- Passes push and pull from a piston rod to a slide's end plate, but no side load.
- Datum: the rod's front shoulder, 3.55 mm across at its face; forward is positive. An M3 end stands 4.5 mm ahead of it; its first 1.1 mm is a thread relief, 2.3 mm across.
- The plate's web lies from 2 to 5 mm, with a slot 5.6 mm wide, open below. From 5 to 8 mm the slot is 8.6 mm wide; the plate ends there. Countersinks at the slot's mouth thin the web from both faces, by 0.9 mm each where it first meets the bush.
- The plate is lowered over the bush and may start 1 mm off along the rod.
- At home the rear end dips 0.5 mm into a 9 mm bore.
- It is tightened from the front to 0.2 N m.
- Load is 35 N push, and about 80 N pull at a sudden stop. 6,000 a year.

A neck between two flanges gives what is asked: the flanges carry axial load and the neck can shift sideways in the slot. It is turned from 303 stainless, broached and passivated.

The bush is 8 mm across and 7.5 mm long, so it stays 0.5 mm inside the plate. The neck is 5 mm, which gives 0.3 mm of float on each side. Its groove is 3.1 mm wide for the 3 mm web, so there is 0.1 mm of lost motion on reversal. Both groove rims have 0.5 mm chamfers to guide the web in. With the 0.9 mm from the plate's countersinks they take up 1.4 mm, against the 1 mm asked.

The thread runs 5.5 mm from the rear, with 1 mm of wall at the neck. It has no wide countersink, because the rod's shoulder needs that face as its seat. A 2.5 mm hexagon socket, 2 mm deep, is in the front.

The part in build123d (millimetres):

```python
"""Floating bush. From the rod's shoulder. Its thread is chamfered no wider than the screw, which leaves the shoulder a seat."""

from collections import namedtuple
from build123d import *

Thread = namedtuple("Thread", "d pitch drill mouth clear")  # mouth: across the lead-in; clear: the screw's through hole
M3 = Thread(3, 0.5, 2.5, 3.4, 3.4)
LEAD_IN = 0.3
MOUTH_D = 9
PLATE_WEB = 3
BUSH_D, BUSH_L, BUSH_FLANGE, BUSH_NECK_D, BUSH_PLAY = 8, 7.5, 2, 5, 0.1
BUSH_KEY, BUSH_SOCKET, BUSH_LEAD = 2.5, 2, 0.5  # the lead-in on both rims of its groove
DOWN = (0, 0, -1)
ON_BASE = (Align.CENTER, Align.CENTER, Align.MIN)
UNDER = (Align.CENTER, Align.CENTER, Align.MAX)


def facing(points, way):
    """Places for holes whose mouths look this way."""
    return Locations(*[Plane(p, z_dir=way).location for p in points])


def countersink(mouth, d):
    Cone(d / 2, mouth / 2, (mouth - d) / 2, align=UNDER, mode=Mode.SUBTRACT)


def hole(d, depth, mouth=None):
    Cylinder(d / 2, depth, align=UNDER, mode=Mode.SUBTRACT)
    if mouth:
        countersink(mouth, d)


def hex_socket(key, top, depth):
    with BuildSketch(Plane.XY.offset(top), mode=Mode.PRIVATE) as hexagon:
        RegularPolygon(key / 2, 6, major_radius=False)
    extrude(hexagon.sketch, amount=-depth, mode=Mode.SUBTRACT)


def half_section(points):
    """The (radius, z) outline of a round piece."""
    with BuildSketch(Plane.XZ, mode=Mode.PRIVATE) as half:
        Polygon(*points, align=None)
    return half.sketch


def groove(root, start, width):
    """A groove round a turned piece."""
    revolve(half_section([(root / 2, start), (MOUTH_D, start), (MOUTH_D, start + width), (root / 2, start + width)]), Axis.Z, mode=Mode.SUBTRACT)


with BuildPart() as bush:
    Cylinder(BUSH_D / 2, BUSH_L, align=ON_BASE)
    chamfer(bush.edges().filter_by(GeomType.CIRCLE), LEAD_IN)
    groove(BUSH_NECK_D, BUSH_FLANGE, PLATE_WEB + BUSH_PLAY)
    chamfer(bush.edges(Select.LAST).filter_by(GeomType.CIRCLE).group_by(SortBy.RADIUS)[-1], BUSH_LEAD)
    with facing([(0, 0, 0)], DOWN):
        hole(M3.d, BUSH_L - BUSH_SOCKET)
        hole(M3.drill, BUSH_L)
    hex_socket(BUSH_KEY, BUSH_L, BUSH_SOCKET)

result = bush.part
```
